You're designing the holder for the last mirror in a folding row. It hangs on one hinge and folds face to face onto the mirror beside it.

Take the upright hinge axis as datum; the mirror's centre is 120 mm from it. The neighbour has three 15 mm knuckles at 30.6 mm pitch, with 4.15 mm bores. Their backs are open for 11 mm, so only a 2 mm ring is left at each end. The knuckles are 8 mm across, and between them the neighbour's edge stands 4.3 mm back from the axis. The pin is a coiled spring, 75 mm long and 4.3 mm across when free, and its rubbing is the only brake. Folded, the neighbour's rim lies 0.15 mm beyond the axis, and on the other side the next mirror's back is 5.95 mm away.

The glass is 193 mm by 1.5 mm, on 1 mm tape. With about 0.21 kg in all, the mirror must stay put at 15 degrees of lean, and stop a little past straight. 20,000 a year.

The brake needs little here: 0.21 x 9.81 x 0.12 x sin 15 = 0.06 N m. What matters is that the pin rubs in a known place. Two 15 mm knuckles fit the neighbour's gaps with 0.3 mm at each face. Each is bored 4.15 mm and tight for 14 mm, all of it closed round the pin. With 28 mm of full grip, the pin stays in this tray and turns in the neighbour's thin rings.

Between the axis and the next mirror there is 5.95 mm. The tray is 5.5 mm thick and starts 0.15 mm from the axis, so 0.3 mm is left behind it. Its 2.5 mm floor leaves the glass 0.5 mm below the rim, with about 1 mm of room round its edge. Square heels on the knuckles stop the mirror just past straight.

ABS is light, which keeps down the load on every hinge further in. The tray is injection moulded with the bores undersize, then reamed in line with the neighbour's so that both grip the pin alike.

CAD program (CadQuery, mm):

```python
"""Right outer tray.

The origin is at the mirror's centre, on the tray's back, with z toward the glass.
The hinge axis runs along y at x = 120, z = 5.65.
"""

import math

import cadquery as cq

DRAFT = 1
WALL = 2  # moulded walls
HEAD_R = 100
WING_T, EDGE_R, BLEND_R = 5.5, 0.8, 6
KNUCKLE_PITCH = 15.3
KNUCKLE_L = 15
KNUCKLE_R = 4
NOTCH = 4.3
RIGHT_REACH = 120
WING_RIM = 2.5
WING_FLOOR = 2.5
TAB_RIB = 1.5
LEAF_GAP = 0.3  # between closed wings, so that they meet far from their hinge
FREE_BORE = 4.4
TIP_BORE = 4.15  # wide enough to spare the neighbour's thin rings
TRAY_GRIP = 14
HINGE_L = 4 * KNUCKLE_PITCH + KNUCKLE_L
TWO = (-KNUCKLE_PITCH, KNUCKLE_PITCH)
TIP_Z = WING_T + LEAF_GAP / 2  # from a tray's back to the hinge between the two wings of a pair

ROOT_R = 0.3  # in the corners beside the tabs
SLOPE = math.tan(math.radians(DRAFT))
END = RIGHT_REACH - NOTCH


def outline(z):
    """The tray's outline at height z, drawn in by the draft."""
    s = z * SLOPE
    end, side, head = END - s, HINGE_L / 2 - s, HEAD_R - s

    # blends between the head and the straight sides
    cy = HINGE_L / 2 + BLEND_R
    cx = math.sqrt((HEAD_R + BLEND_R) ** 2 - cy**2)
    a = math.atan2(cy, cx)
    mid = (a + math.pi + 1.5 * math.pi) / 2
    mx, my = cx + (BLEND_R + s) * math.cos(mid), cy + (BLEND_R + s) * math.sin(mid)
    hx, hy = head * math.cos(a), head * math.sin(a)

    root = END + ROOT_R
    d = (ROOT_R + s) * math.sqrt(0.5)
    wire = cq.Workplane("XY", origin=(0, 0, z)).moveTo(end, -side)
    for y in TWO:
        low, high = y - KNUCKLE_L / 2, y + KNUCKLE_L / 2
        wire = (
            wire.lineTo(end, low - ROOT_R)
            .threePointArc((root - d, low - ROOT_R + d), (root, low + s))
            .lineTo(RIGHT_REACH - s, low + s)
            .lineTo(RIGHT_REACH - s, high - s)
            .lineTo(root, high - s)
            .threePointArc((root - d, high + ROOT_R - d), (end, high + ROOT_R))
        )
    return (
        wire.lineTo(end, side)
        .lineTo(cx, side)
        .threePointArc((mx, my), (hx, hy))
        .threePointArc((-head, 0), (hx, -hy))
        .threePointArc((mx, -my), (cx, -side))
        .close()
        .val()
    )


def knuckles(x, z, ys):
    """Round-topped posts about the hinge axis at x, z. Their square heels stop an outer wing just past straight."""
    return (
        cq.Workplane("XY")
        .pushPoints([(x, y) for y in ys])
        .rect(2 * KNUCKLE_R, KNUCKLE_L)
        .extrude(z + KNUCKLE_R - 0.1, taper=DRAFT)
        .edges("|Y and >Z")
        .fillet(KNUCKLE_R - 0.2)
    )


def pocket(x0, x1, y0, y1):
    """A rectangular hollow from the tray's top to its floor, narrowing by the draft angle."""
    depth = WING_T - WING_FLOOR
    s = depth * SLOPE
    return (
        cq.Workplane("XY", origin=((x0 + x1) / 2, (y0 + y1) / 2, WING_FLOOR))
        .rect(x1 - x0 - 2 * s, y1 - y0 - 2 * s)
        .workplane(offset=depth)
        .rect(x1 - x0, y1 - y0)
        .loft(ruled=True)
    )


def bore(x, z, y, d):
    """Pin hole through a hinge: tight at d as far as y from its middle, then clear of the pin."""
    half = [(d / 2, y), (FREE_BORE / 2, y + 0.5), (FREE_BORE / 2 + 0.4, y + HINGE_L / 2), (0, y + HINGE_L / 2)]
    points = [(r, -v) for r, v in reversed(half)] + half
    return cq.Workplane("XY", origin=(x, 0, z)).polyline(points).close().revolve(360, (0, 0, 0), (0, 1, 0))


tray = cq.Workplane(obj=cq.Solid.makeLoft([outline(0), outline(WING_T)], True))
tray = tray.union(knuckles(RIGHT_REACH, TIP_Z, TWO))
tray = tray.faces("<Z").edges().fillet(EDGE_R)

# well for the glass, and ribbed hollows in the tabs
depth = WING_T - WING_FLOOR
floor = cq.Vector(0, 0, WING_FLOOR)
well_r, rim_r = HEAD_R - WING_RIM, HEAD_R - 0.5
well = cq.Workplane(obj=cq.Solid.makeCone(well_r - depth * SLOPE, well_r, depth, floor))
rim = cq.Workplane(obj=cq.Solid.makeCone(rim_r + depth * SLOPE, rim_r, depth, floor))

strips = []
for i in range(5):
    y0 = i * KNUCKLE_PITCH / 2 + TAB_RIB / 2
    y1 = min((i + 1) * KNUCKLE_PITCH / 2 - TAB_RIB / 2, HINGE_L / 2 - WALL)
    strips.append((END - WALL, y0, y1))
tab = KNUCKLE_L / 2 - WALL
strips.append((END, KNUCKLE_PITCH - tab, KNUCKLE_PITCH - TAB_RIB / 2))
strips.append((END, KNUCKLE_PITCH + TAB_RIB / 2, KNUCKLE_PITCH + tab))

hollows = cq.Workplane("XY")
for x, y0, y1 in strips:
    hollows = hollows.union(pocket(80, x, y0, y1)).union(pocket(80, x, -y1, -y0))

tray = tray.cut(hollows.cut(rim)).cut(well)

tight = TWO[-1] - KNUCKLE_L / 2 + TRAY_GRIP  # how far from the hinge's middle the bore is tight
tray = tray.cut(bore(RIGHT_REACH, TIP_Z, tight, TIP_BORE))

result = tray
```
